- Housing of a thermostatic gas valve. Datum: lower corner, 1 left of the legs; x right, y away from the boiler, z up (mm).
- Knob axis (50, 23): rotary disc, 29.5 across, on a seat at z 58; its locking pawl, 1.5 thick, drops 1.6 into the seat from −143° (off) to −165°; M20 × 1.5 magnet unit from below, its rubber disc closing upward at z 44.
- Thermostat axis (26, 34): G3/8 outlet below; 15.05 ring, the seat of a snap disc, pressed in at z 24–28.5, adjustable 0.8 either way; piston 12 and sealed plunger 14 from above.
- From the left, y 13: G3/8 inlet at z 25.5; M16 × 1 rate screw at z 52.
- Pilot outlet M10 × 1, below (73, 8); its M5 × 0.5 needle at z 48.5, from +y.
- M8 × 1 test ports from +y: (x 50, z 18.5), (x 26, z 18.5). An M8 × 1 screw plug at (x 26, z 47) closes the cross-drilling to the thermostat.
- Cover at z 74.8, on a 1 mm rubber gasket squeezed to 0.8; five M3 screws.
- 0.41 L/s gas, tested at 150 mbar; 80 °C air.
- 20,000 a year.

So many ports in one housing call for a casting, and 20,000 a year pays for a die. I choose aluminium A380. Pressure is no load here: 150 mbar on the 30 mm disc room is 11 N. Tightness and even walls decide the shape.

The die opens along y, with slides for the left side, top and bottom. Walls have 1.5° draft, and pockets core out the thick places. Two cored blind ports stay shut.

Seats and threads are machined after casting. The safety seat is a lip 0.7 mm wide round a 9 mm bore, so a light spring can seal it. The bore for the pressed ring runs 0.8 mm past the ring's nominal place, which allows its adjustment.

An 8 mm gallery leads gas from the 6.5 mm main port past the rate screw to the thermostat. The pilot's cross-drillings are 3.95 mm at their mouths and are closed by pressed 4 mm balls. The G3/8 ports have spot faces for sealing rings.

The part in CadQuery (millimetres):

```python
"""Valve body."""

from math import cos, radians, sin, tan
import cadquery as cq

X, Y, Z, NX, NY, NZ = (1, 0, 0), (0, 1, 0), (0, 0, 1), (-1, 0, 0), (0, -1, 0), (0, 0, -1)
G38 = (16.662, 1.337)
M3 = (3, 0.5)
TAP_THREAD = (8, 1)
TUBE_THREAD = (10, 1)
CAP_THREAD = (16, 1)
MAGNET_THREAD = (20, 1.5)
NEEDLE_THREAD = (5, 0.5)
CLEAR4 = 4.5
PORT_RING = (17.2, 21, 1.5)
MAGNET_RING = (20.2, 24, 1.5)
RISER_X = -30
RISER_Y = 46
SOCKET_TAP = 9.4
SOCKET_DRILL = 9
SOCKET_DEEP = 11
SOCKET_D = 6.2
SOCKET_L = 3
OLIVE_D = 8
VALVE = cq.Vector(-56, 12, 155)
BODY_L, BODY_W, BODY_H, BODY_LEFT, BODY_RIGHT, LEG_H, CAST_DRAFT = 85, 47, 74, 12, 82, 43, 1.5
KNOB_AT, STAT_AT, OUTLET_AT = (50, 23), (RISER_X - VALVE.x, RISER_Y - VALVE.y), (73, 8)
LEG_X, PORT_X, INLET_X, PORT_Y, SPARE_Y, PORT_Z, PORT_R, SPOT = 1, 2.5, 4.5, 13, 35, 25.5, 11.5, 0.5
CAP_Z, CROSS_Z, CROSS_D, PILOT_WAY_Z, TAP_Y, TAP_Z, NEEDLE_Y = 52, 47, 7, 48.5, 49, 18.5, 30
DISC_D, DISC_Z, SAFETY_Z, SAFETY_BORE, SAFETY_LIP = 30, 58, 44, 9, 0.7
WAY_R, MAIN_ANGLE, PILOT_ANGLE, MAIN_D, PILOT_D, GALLERY_D, BALL_D = 10, -105, -48, 6.5, 3.2, 8, 4
STAT_D, STAT_Z, GUIDE_D, GUIDE_MOUTH, THROTTLE_D, THROTTLE_Z = 18, 61.5, 14, 15, 12, 43
ROOM_D, ROOM_Z, BAND_D, BAND_Z = 14, 38.5, 15, (24, 28.5)  # room of the snap disc, and the bore that its seat is pressed into
BAND_FLOOR = BAND_Z[1] + 0.8  # the seat goes in low and is pushed up on the flow bench, until the disc snaps shut from the minimum rate
COVER_SCREWS = [(44.5, 4.5), (76, 14), (69, 41), (44, 43), (31, 19.5)]
CAP_BORE = 17
CAP_DEEP = 19
NEEDLE_BORE = 7
NEEDLE_DEEP = 17.5
NEEDLE_SEAT = 2.5
PAWL_ANGLE = -143
LOCK_TURN = 22
PAWL_T = 1.5
PAWL_R = 10
PAWL_CLEAR = 0.4
PAWL_DROP = 2


def polar(radius, angle, centre=(0, 0)):
    return centre[0] + radius * cos(radians(angle)), centre[1] + radius * sin(radians(angle))


MAIN_AT, PILOT_PORT_AT = polar(WAY_R, MAIN_ANGLE, KNOB_AT), polar(WAY_R, PILOT_ANGLE, KNOB_AT)


def turned(profile):
    """A solid of revolution from (radius, z) corners."""
    return cq.Workplane("XZ").polyline(profile).close().revolve(360, (0, 0, 0), (0, 1, 0))


def drilled(d, depth, point=118):
    """The room that a drill leaves below z = 0; point 180 is flat."""
    return turned([(0, 1), (d / 2, 1), (d / 2, -depth), (0, -depth - d / 2 / tan(radians(point / 2)))])


def tapped(thread, depth, drill, drill_depth, point=118):
    return drilled(thread[0], depth, 180).union(drilled(drill, drill_depth, point))


def olive_seat():
    """Cone and socket for the 6 mm tube, below z = 0."""
    return drilled(OLIVE_D, 0, 90).union(drilled(SOCKET_D, SOCKET_L, 180))


def way(point, outward):
    """Where a hole starts: its z points out of the metal."""
    return cq.Location(cq.Plane(point, normal=outward))


def plane_at(name, origin=(0, 0, 0)):
    return cq.Location(cq.Plane.named(name, origin))


def outline(corners):
    return cq.Wire.makePolygon([cq.Vector(*corner) for corner in corners], close=True)


def rounded(wire, radius):
    return wire.fillet2D(radius, wire.Vertices())


def drafted(wire, depth, taper=CAST_DRAFT):
    """A prism from a wire at z = 0 down to -depth, narrowing on the way."""
    end = wire.offset2D(-depth * tan(radians(taper)), "intersection")[0]
    return cq.Solid.makeLoft([wire, end.translate(cq.Vector(0, 0, -depth))], True)


REAR_PORTS = [(KNOB_AT[0], TAP_Z), (STAT_AT[0], TAP_Z), (STAT_AT[0], CROSS_Z)]  # into the inlet room, the outlet and the cross way
CORING = {NX: [((LEG_X, SPARE_Y, PORT_Z), 16, 16, 13), ((PORT_X, 25.4, 43.8), 4.6, 27.6, 16)],
          NZ: [((STAT_AT[0], PORT_Y, 0), 16, 16, 16.3), ((57.8, 7.4, 0), 10, 10, 55), ((34.5, 23.5, 0), 6.4, 6.4, 27), ((18, 23.5, 0), 6.4, 6.4, 19)],
          Z: [((64, 6.5, BODY_H), 6.2, 6.2, 16.5), ((37.5, 6.3, BODY_H), 4, 7, 18)],
          Y: [((37, BODY_W, 48.5), 5.4, 14, 27), ((16.7, BODY_W, 45.5), 5.4, 25, 6), ((16.7, BODY_W, 10), 5.4, 15, 5), ((36, BODY_W, 42.5), 7, 31, 6)]}


def coring(side):
    part = cq.Workplane()
    for mouth, width, height, depth in CORING[side]:
        sketch = cq.Workplane()
        sketch = sketch.slot2D(height, width) if height > width else sketch.circle(width / 2)
        place = cq.Location(cq.Plane(mouth, X if side in (Z, NZ) else Z, side))
        part = part.union(drafted(sketch.val(), depth).moved(place))
    if side == Z:
        pocket = outline([(15.5, 3.5), (41, 3.5), (41, 6), (32, 15), (27.8, 16), (27.8, 22), (15.5, 22)])
        part = part.union(drafted(rounded(pocket, 1.5), 12, 2 * CAST_DRAFT).moved(cq.Location((0, 0, BODY_H))))
    return part


def valve_blank():
    """The die casting without its bores."""
    kx, ky = KNOB_AT
    walls = [(4.5, [(0, -5), (BODY_RIGHT, -5), (BODY_RIGHT, 58), (BODY_L, 58), (BODY_L, 80), (0, 80)]),  # front wall
             (ky, [(0, -5), (kx + 13.5, -5), (kx + 13.5, 54.3), (kx + 19.5, 55), (kx + 19.5, 80), (0, 80)]),  # behind it, up to the spindle
             (BODY_W, [(0, -5), (39, -5), (39, 67), (BODY_L, 67), (BODY_L, 80), (0, 80)]),  # thermostat block and top flange
             (12.5, [(68.7, -5), (77.4, -5), (77.4, 56), (68.7, 56)]),  # pilot column
             (13, [(67.9, -5), (78.1, -5), (78.1, 16), (67.9, 16)]),  # its foot, round the tube's socket
             (15.5, [(60, -5), (66.2, -5), (66.2, 56), (60, 56)]),
             (6.5, [(60, -5), (76, -5), (76, 80), (60, 80)]),
             (OUTLET_AT[1], [(60, -5), (81, -5), (81, 14), (60, 14)]),
             (19.6, [(kx, 44), (BODY_RIGHT, 44), (BODY_RIGHT, 52.8), (kx, 52.8)])]  # pilot cross way
    part = cq.Workplane()
    for depth, corners in walls:
        part = part.union(drafted(outline(corners), depth).moved(plane_at("XZ")))
    part = part.union(turned([(0, 0), (12.5, 0), (12.5, 54.9), (18.5, 55.7), (18.5, BODY_H), (0, BODY_H)]).translate((kx, ky, 0)))
    part = part.intersect(cq.Workplane().box(BODY_L, BODY_W, BODY_H, centered=False).translate((BODY_LEFT, 0, 0)))

    legs = cq.Workplane()  # legs and port bosses on the left
    for y in (-0.5, BODY_W + 0.5):
        leg = outline([(y - 5, -5), (y + 5, -5), (y + 5, LEG_H), (y - 5, LEG_H)])
        legs = legs.union(drafted(leg, BODY_LEFT - LEG_X).moved(plane_at("YZ", (BODY_LEFT, 0, 0))))
    for x, y in ((INLET_X - SPOT, PORT_Y), (PORT_X, SPARE_Y)):
        legs = legs.union(cq.Solid.makeCone(PORT_R + 0.3, PORT_R - 0.1, BODY_LEFT - x).moved(way((BODY_LEFT, y, PORT_Z), NX)))
    legs = legs.intersect(cq.Workplane().box(30, BODY_W, 60, centered=False).edges("|Y").fillet(5).translate((LEG_X, 0, 0)))
    part = part.union(legs)

    # room for the inlet's neck
    part = part.cut(cq.Solid.makeCone(PORT_R - 0.5, PORT_R - 0.3, INLET_X - LEG_X).moved(way((INLET_X - SPOT, PORT_Y, PORT_Z), NX)))
    for x, z in REAR_PORTS:  # bosses of the test nipples and the cross way
        part = part.union(cq.Solid.makeCone(7, 6.3, 19).moved(way((x, TAP_Y - 19, z), Y)))
    # boss of the pilot needle
    part = part.union(cq.Solid.makeCone(6.2, 5.5, NEEDLE_Y - 4).moved(way((OUTLET_AT[0], 4, PILOT_WAY_Z), Y)))

    # front pocket, which lays the inlet tube and the spare inlet's boss bare; its roof is flatter
    pocket = (
        cq.Workplane("XY", origin=(0, 0, -1))
        .polyline([(19, 0), (55, 0), (47, 8.5), (40, 12), (19.7, 12)]).close()
        .extrude(50)
        .intersect(cq.Workplane("YZ").polyline([(0, -1), (12, -1), (12, 41.7), (0, 45)]).close().extrude(BODY_L))
        .cut(cq.Workplane("YZ", origin=(17, PORT_Y, PORT_Z)).circle(9).extrude(40))
        .cut(turned([(0, -2), (PORT_R, -2), (PORT_R, 15.5), (6, 20.5), (0, 20.5)]).translate((STAT_AT[0], PORT_Y, 0)))
    )
    part = part.cut(pocket)

    for x, z, w, h, deep in [(71.5, 15, 10, 36, 3), (70.5, 59, 5.5, 10, 3.5)]:  # recesses over the pilot column
        recess = rounded(cq.Workplane().center(x, z).rect(w, h).val(), 1)
        part = part.cut(drafted(recess, deep, 6).moved(plane_at("XZ")))
    # boss of the pilot outlet
    part = part.union(turned([(0, 0), (7.6, 0), (7.6, 11), (5, 13.5), (0, 13.5)]).translate((*OUTLET_AT, 0)))
    # coring over the inlet tube
    recess = rounded(cq.Workplane().center(28.5, 38.1).rect(16.5, 7).val(), 1.5)
    part = part.cut(drafted(recess, 15, 2).moved(plane_at("XZ", (0, 10, 0))))
    for side in CORING:
        part = part.cut(coring(side))
    return part


def pawl_notch():
    """Cast into the rotary disc's seat: room for its pawl from off to LOCK_TURN."""
    corners = [polar(side, angle + 90, polar(r, angle, KNOB_AT)) for angle, side, radii in
               ((PAWL_ANGLE, PAWL_T / 2 + 0.3, (2, PAWL_R + 0.7)), (PAWL_ANGLE - LOCK_TURN, -PAWL_T / 2, (PAWL_R + 0.7, 2))) for r in radii]
    return drafted(outline(corners[::-1]), PAWL_DROP + 1 - PAWL_CLEAR).moved(cq.Location((0, 0, DISC_Z + 1)))


def safety_relief():
    """Cast round the safety seat, which stands out of it as a narrow lip."""
    lip = SAFETY_BORE / 2 + SAFETY_LIP
    return turned([(lip - 0.3, -1), (8.1, -1), (7.7, 1.2), (lip + 0.4, 1.2)]).translate((*KNOB_AT, SAFETY_Z))


MAGNET_TAP, PORT_TAP, CAP_TAP, TAP_TAP, SCREW_TAP, NEEDLE_TAP = 12, 11, 13, 11.5, 8.5, 12.5
MAGNET_DRILL, PORT_DRILL, CAP_DRILL, NEEDLE_DRILL, INLET_D, PILOT_WAY_D = 18.5, 15.25, 15, 4.5, 12, 4.5
PORT_DEEP, INLET_DEEP, GALLERY_DEEP, MOUNT_AT = 13.5, 42.5, 38, (9, 7)
CAP_SINK, NEEDLE_SINK, REAR_DEEP = 6, 7, (18, 13.5, TAP_Y - PORT_Y)
INLET_SPOT, OUTLET_SPOT, MAGNET_SPOT = 2 * PORT_R, PORT_RING[1] + 0.25, MAGNET_RING[1] + 2

top = lambda at: cq.Location((*at, BODY_H))
flat = lambda d, depth: drilled(d, depth, 180)
lead_in = lambda mouth, depth=0: drilled(mouth, 0, 60).translate((0, 0, -depth))
holes = [
    (top(KNOB_AT), [flat(DISC_D, BODY_H - DISC_Z), drilled(SAFETY_BORE, BODY_H - SAFETY_Z)]),
    (top(MAIN_AT), [drilled(MAIN_D, BODY_H - CAP_Z)]),
    (top(PILOT_PORT_AT), [drilled(PILOT_D, BODY_H - PILOT_WAY_Z)]),
    (top(STAT_AT), [flat(STAT_D, BODY_H - STAT_Z), flat(GUIDE_D, BODY_H - THROTTLE_Z), flat(THROTTLE_D, BODY_H - ROOM_Z), lead_in(GUIDE_MOUTH, BODY_H - STAT_Z)]),
    *[(top(at), [tapped(M3, SCREW_TAP, 2.5, SCREW_TAP + 1.5)]) for at in COVER_SCREWS],
    (way((*KNOB_AT, 0), NZ), [flat(MAGNET_SPOT, SPOT), tapped(MAGNET_THREAD, MAGNET_TAP, MAGNET_DRILL, SAFETY_Z, 180)]),
    (way((*STAT_AT, 0), NZ), [flat(OUTLET_SPOT, SPOT), tapped(G38, PORT_TAP, PORT_DRILL, BAND_Z[0], 180), flat(BAND_D, BAND_FLOOR), flat(ROOM_D, ROOM_Z)]),
    (way((*OUTLET_AT, 0), NZ), [tapped(TUBE_THREAD, SOCKET_TAP, SOCKET_DRILL, SOCKET_DEEP, 180), olive_seat().translate((0, 0, -SOCKET_DEEP)), drilled(PILOT_WAY_D, PILOT_WAY_Z + 1)]),
    (way((LEG_X, PORT_Y, PORT_Z), NX), [flat(INLET_SPOT, INLET_X - LEG_X)]),
    (way((INLET_X, PORT_Y, PORT_Z), NX), [tapped(G38, PORT_TAP, PORT_DRILL, PORT_DEEP, 180), drilled(INLET_D, INLET_DEEP)]),
    (way((BODY_LEFT, PORT_Y, CAP_Z), NX), [tapped(CAP_THREAD, CAP_TAP, CAP_DRILL, CAP_DEEP, 180), flat(CAP_BORE, CAP_SINK), lead_in(CAP_BORE + 0.6), drilled(GALLERY_D, GALLERY_DEEP)]),
    *[(way((x, TAP_Y, z), Y), [tapped(TAP_THREAD, TAP_TAP, CROSS_D, deep)]) for (x, z), deep in zip(REAR_PORTS, REAR_DEEP)],
    (way((OUTLET_AT[0], NEEDLE_Y, PILOT_WAY_Z), Y), [tapped(NEEDLE_THREAD, NEEDLE_TAP, NEEDLE_DRILL, NEEDLE_DEEP, 180), flat(NEEDLE_BORE, NEEDLE_SINK),
                                                     lead_in(NEEDLE_BORE + 0.8), drilled(NEEDLE_SEAT, NEEDLE_Y - OUTLET_AT[1])]),
    (way((OUTLET_AT[0], 0, PILOT_WAY_Z), NY), [drilled(BALL_D - 0.05, OUTLET_AT[1]), drilled(5.5, 0, 90)]),
    (way((BODY_RIGHT, PILOT_PORT_AT[1], PILOT_WAY_Z), X), [drilled(BALL_D - 0.05, BODY_RIGHT - PILOT_PORT_AT[0] + 1), drilled(5.5, 0, 90)]),
    (way((MOUNT_AT[0], 0, MOUNT_AT[1]), NY), [drilled(CLEAR4, 5)])]

part = valve_blank()
for place, tools in holes:
    for tool in tools:
        part = part.cut(tool.val().moved(place))

result = part.cut(pawl_notch()).cut(safety_relief())
```
